The front half of a robot's lifting column needs a cover that rides up and down with it over a fixed mast. With the origin on the column's axis at the top of its 25 mm head plate, and y to the rear, the plate's sides lie at x ±126.5 and its front at y −173, with M4 threads in each side at y −150 and −84, 12.5 mm down; bars with the same side faces have one M4 thread each at y −84, 536 mm down. The mast's front is at y −168, the rear cover begins near y −66, and the column passes a deck opening with edges at x ±132 and y −179, whose surface lies 541 mm down when the lift is at its top. Under the deck it runs down between two fixed posts, whose inner faces lie at x ±131 from y −140 to −100. One is fitted per robot, 30 a year.

The cover has to slip between the mast inside it and the deck opening outside it, so a thin wall matters more than strength. I choose 1.5 mm 5052-H32 sheet, laser-cut, folded to a channel and coated. At 30 a year it needs no tool of its own.

The channel is 253 mm wide inside, to lie on the plate and bars, and 256 outside, which leaves 4 mm to the deck and 3 mm to the posts on each side. The screws at the foot go through the deck opening too, so they must be M4 button screws: their 2.2 mm heads pass its edge by 1.8 mm, where a cap screw's 4 mm head would rub. Its front wall clears the mast by 5.5 mm and the deck's edge by 4 mm.

It is 546 mm high, so with the lift at its top the lower edge still hides 5 mm below the deck. The sides end at y −66.75, just short of the rear cover. Three 4.5 mm holes in each side match the threads, two at the top and one at the foot. The folds have an inside radius of 6 mm.

The model, in build123d:

```python
"""Front column cover. The origin is on the column's axis, 1396 below the top of the head plate."""

import math
from build123d import *

SEAM = 1.5
COLUMN_X, COLUMN_Y, COLUMN_SEAM_Y, COLUMN_Z, COLUMN_T, COLUMN_BEND = 128, (-175, 126), -66, (850, 1396), 1.5, 6
HEAD_T = 25
CARRIAGE_TOP = COLUMN_Z[1] - HEAD_T
COVER_BAR_Z = COLUMN_Z[0] + 10
COLUMN_SCREW_Y = (-84, -48)
COLUMN_TOP_SCREW_Y = (-150, -84, -48, 60)
GLAND_HOLE = 12.4
MONITOR_LEAD_AT = (40, 1345)
CLEAR = {3: 3.4, 4: 4.5, 5: 5.5, 6: 6.6, 8: 9, 10: 11}
BACK = (0, 1, 0)
UNDER = (Align.CENTER, Align.CENTER, Align.MAX)
SIDES = (1, -1)


def outline(corners):
    """A face through corners (x, y) or (x, y, radius)."""
    points, runs = [Vector(*c[:2]) for c in corners], []
    for k, corner in enumerate(corners):
        p, radius = points[k], corner[2] if len(corner) > 2 else 0
        a, b = (points[k - 1] - p).normalized(), (points[(k + 1) % len(points)] - p).normalized()
        half = math.acos(max(-1, min(1, a.dot(b)))) / 2
        setback = radius / math.tan(half)
        runs.append((p + a * setback, p + (a + b).normalized() * radius * (1 / math.sin(half) - 1), p + b * setback) if radius else (p,))
    edges = []
    for run, after in zip(runs, runs[1:] + runs[:1]):
        edges += [Edge.make_three_point_arc(*run)] if len(run) == 3 else []
        edges += [Edge.make_line(run[-1], after[0])] if (run[-1] - after[0]).length > 1e-6 else []
    face = Face(Wire(edges))
    return face if face.normal_at().Z > 0 else -face


def prism(corners, plane, height, mode=Mode.ADD, taper=0):
    extrude(plane * (outline(corners) if isinstance(corners, list) else corners), height, dir=plane.z_dir, taper=taper, mode=mode)


def drilled(spots, out, diameter, depth):
    """Holes that enter at spots, in a face that looks toward out."""
    with Locations(*(Plane(p, z_dir=out) for p in spots)):
        Cylinder(diameter / 2, depth, align=UNDER, mode=Mode.SUBTRACT)


def bent_strip(path, thickness, radius):
    """The section of a folded sheet whose middle runs through the corners of path."""
    points, sides = [Vector(*p) for p in path], ([], [])
    ways = [(b - a).normalized() for a, b in zip(points, points[1:])]
    for p, a, b in zip(points, ways[:1] + ways, ways + ways[-1:]):
        left, turn = Vector(-a.Y - b.Y, a.X + b.X) / (1 + a.dot(b)), a.cross(b).Z
        for side, s in zip(sides, SIDES):
            q = p + left * s * thickness / 2
            side.append((q.X, q.Y, 0 if abs(turn) < 1e-9 else radius + thickness * (s * turn < 0)))
    return sides[0] + sides[1][::-1]


def column_path(end):
    x, y, seam = COLUMN_X - COLUMN_T / 2, end - math.copysign(COLUMN_T / 2, end), COLUMN_SEAM_Y + math.copysign(SEAM / 2, end)
    return [(-x, seam), (-x, y), (x, y), (x, seam)]


def column_screws(end, side):
    spots = [(y, COVER_BAR_Z) for y in COLUMN_SCREW_Y] + [(y, CARRIAGE_TOP + HEAD_T / 2) for y in COLUMN_TOP_SCREW_Y]
    return [(side * COLUMN_X, y, z) for y, z in spots if (y - COLUMN_SEAM_Y) * end > 0]


end = COLUMN_Y[0]

with BuildPart() as part:
    prism(bent_strip(column_path(end), COLUMN_T, COLUMN_BEND), Plane.XY.offset(COLUMN_Z[0]), COLUMN_Z[1] - COLUMN_Z[0])
    for s in SIDES:
        drilled(column_screws(end, s), (s, 0, 0), CLEAR[4], COLUMN_T)
    if end > 0:
        drilled([(MONITOR_LEAD_AT[0], end, MONITOR_LEAD_AT[1])], BACK, GLAND_HOLE, COLUMN_T)

result = part.part
```
